Design the body that carries a crawler's camera pod and rolls with it; lengths count back from the tilt axis, widths from the roll axis, which cross. The pod is 96 mm in diameter and 52 mm wide, and turns in a 17 x 26 x 5 mm bearing with a 23 mm seal on each side; at 76 mm a spindle flange 50 mm in diameter carries the body, and a fixed nose of the same diameter surrounds the spindle from 80 mm back, widening to 61 mm at 97 mm. A 17 mm gearmotor, 48 mm long, lies across at 61 mm with its face 32 mm to the right, and drives gears outside the right bearing; a circuit board sits on the left, and covers seal both sides at 36 mm. A slip clutch limits tilt to 2.1 N m at a stop pin 16 mm behind the axis. The body is filled with gas through an M8 valve with a 21 mm cap; it works in 10 m of water, and 200 are needed a year.

Both tilt bearings, the motor and the spindle depend on this body for their alignment, so it is one milled piece of 6061-T6.

Two cheeks, each 9 mm thick, take the 5 mm bearing, the seal behind it and a lip. The slot between them is 54 mm wide and its root lies 49 mm behind the axis, so the pod has 1 mm all round.

A recess of 51 mm diameter and 20 mm depth at the rear lets the fixed nose reach inside, which shortens the head. Four M3 threads hold the spindle on its floor.

The motor's room is open to the left, where the motor goes in. It ends at a 4 mm wall on the right, against which the motor is screwed. The stop pin's hole is in that cheek: 2.1 N m at 16 mm is 131 N.

Six grooves in the top and six in the bottom serve as cooling fins. An M8 hole from above takes the gas valve.

The model, in CadQuery:

```python
"""Fork. x points forward, y to the left and z up; the roll axis is y = z = 0 and the tilt axis lies at x = 320, so a length behind it is 320 - x."""

from math import cos, radians, sin
import cadquery as cq

HEAD_MODULE = 0.5
HEAD_PINION = 16
TILT_TEETH = 76
HEAD_MOTOR_BOLT_R = 6
SPINDLE_BOLT_R = 21.3
HEAD_MOTOR_WALL = 4
SPINDLE_END = 244
FORK_REAR, FORK_ROOT, FORK_TIP, FORK_TOP = 224, 271, 347, 34
CHEEK_IN = 27
CHEEK_OUT = 36
FORK_FINS = (12.5, 17.5, 22.5)
FORK_VALVE, CROSS_WAY = (252, 0), (248.5, 0)
TILT_X = 320
TILT_IDLER_X = TILT_X - HEAD_MODULE * TILT_TEETH
TILT_MOTOR_X = TILT_IDLER_X - HEAD_MODULE * (TILT_TEETH + HEAD_PINION) / 2
TILT_MOTOR_FACE = CHEEK_OUT - HEAD_MOTOR_WALL
TILT_GEAR_FROM = 37.5
STOP_R = 16
STOP_D = 3
STOP_PIN_AT = TILT_GEAR_FROM - 6.1
FORK_COVER_SCREWS = [(x, z) for x in (232, 286, 340) for z in (-25.5, 25.5)]
FORK_FLUSH_SCREW = (230, 0)
HEAD_BOARD_AT = (285, 37.5, 0)
HEAD_BOARD_HOLES = [(-11, 14), (19, -14)]
TILT_BEARING = 6803
PITCH = {2: 0.4, 2.5: 0.45, 3: 0.5, 4: 0.7, 5: 0.8, 6: 1, 8: 1.25}
TIGHT = 0.02  # dowel holes are reamed this much under size, and the seats of pressed outer rings half as much


def circle_of(radius, count, start=0, centre=(0, 0)):
    return [(centre[0] + radius * cos(radians(start + k * 360 / count)), centre[1] + radius * sin(radians(start + k * 360 / count))) for k in range(count)]


def drill(part, way, level, points, *steps):
    """Stepped holes in the face that looks along way, (diameter, depth) from the mouth inward."""
    plane, inward = {"-X": ("YZ", 1), "+Y": ("XZ", 1), "-Y": ("XZ", -1), "+Z": ("XY", -1)}[way]
    origin = tuple(level if axis == way[1] else 0 for axis in "XYZ")
    for d, depth in steps:
        part = part.cut(cq.Workplane(plane, origin=origin).pushPoints(points).circle(d / 2).extrude(inward * depth))
    return part


def tap(part, way, level, points, size, depth):
    """Blind threads; the core hole goes two pitches deeper."""
    return drill(part, way, level, points, (size, depth), (size - PITCH[size], depth + 2 * PITCH[size]))


BEARINGS = {6004: (20, 42, 12), 16004: (20, 42, 8), 6902: (15, 28, 7), 6901: (12, 24, 6), 6802: (15, 24, 5), 6803: (17, 26, 5), 6806: (30, 42, 7), 688: (8, 16, 5)}


def spindle_screws():
    return circle_of(SPINDLE_BOLT_R, 2, 60) + circle_of(SPINDLE_BOLT_R, 2, 120)


def head_board_screws():
    return [(HEAD_BOARD_AT[0] + u, -v) for u, v in HEAD_BOARD_HOLES]


# ends 0.4 short of the side covers, so that parts mounted on their front ends seat on the covers alone
fork = (
    cq.Workplane("XY", origin=(FORK_REAR, 0, 0))
    .box(FORK_TIP - 0.4 - FORK_REAR, 2 * CHEEK_OUT, 2 * FORK_TOP, centered=(False, True, True))
    .edges("|X")
    .chamfer(2)
)
fork = fork.cut(
    cq.Workplane("XY", origin=(FORK_ROOT, 0, 0))
    .box(FORK_TIP + 20 - FORK_ROOT, 2 * CHEEK_IN, 2 * FORK_TOP, centered=(False, True, True))
    .edges("|Z")
    .fillet(8.5)
)

# cooling fins
fork = fork.cut(
    cq.Workplane("YZ", origin=(FORK_REAR - 1, 0, 0))
    .pushPoints([(s * y, z) for z in (1.25 - FORK_TOP, FORK_TOP - 1.25) for y in FORK_FINS for s in (-1, 1)])
    .rect(2.5, 2.5)
    .extrude(FORK_ROOT + 10 - (FORK_REAR - 1))
)

fork = drill(fork, "-X", FORK_REAR, [(0, 0)], (51, SPINDLE_END - FORK_REAR))
fork = fork.faces("<X").edges("%CIRCLE").chamfer(0.5)
fork = drill(fork, "-X", SPINDLE_END, [(0, 0)], (18.6, 0.78), (16, 4))
fork = tap(fork, "-X", SPINDLE_END, spindle_screws(), 3, 7)
fork = fork.cut(
    cq.Workplane("XY", origin=(246, -TILT_MOTOR_FACE, 0))
    .box(TILT_MOTOR_X + 9.5 - 246, TILT_MOTOR_FACE + CHEEK_OUT, 22, centered=(False, False, True))
    .edges("|Y")
    .fillet(6.5)
)
for way, y in (("+Y", CHEEK_OUT), ("-Y", -CHEEK_OUT)):
    fork = drill(fork, way, y, [(TILT_X, 0)], (BEARINGS[TILT_BEARING][1] - TIGHT / 2, 5), (23, 8), (18, 9))
    fork = fork.edges(cq.selectors.NearestToPointSelector((TILT_X, y, 0))).chamfer(0.4)
    fork = tap(fork, way, y, FORK_COVER_SCREWS, 2.5, 6.3)
    fork = tap(fork, way, y, [FORK_FLUSH_SCREW], 3, 6.8)
fork = drill(fork, "-Y", -CHEEK_OUT, [(TILT_MOTOR_X, 0)], (7.02, 5))
fork = drill(fork, "-Y", -CHEEK_OUT, circle_of(HEAD_MOTOR_BOLT_R, 2, 90, (TILT_MOTOR_X, 0)), (4.1, 1.7), (2.2, 5))
fork = drill(fork, "-Y", -CHEEK_OUT, [CROSS_WAY], (3, 5))
fork = tap(fork, "-Y", -CHEEK_OUT, [(TILT_IDLER_X, 0)], 3, 6)
fork = drill(fork, "-Y", -CHEEK_OUT, [(TILT_X - STOP_R, 0)], (STOP_D - TIGHT, CHEEK_OUT - STOP_PIN_AT), (STOP_D - 0.2, CHEEK_OUT - STOP_PIN_AT + 1))
fork = tap(fork, "+Y", CHEEK_OUT, head_board_screws(), 2, 5.8)
fork = drill(fork, "+Z", FORK_TOP, [FORK_VALVE], (8, 8), (6.75, 26))

result = fork
```
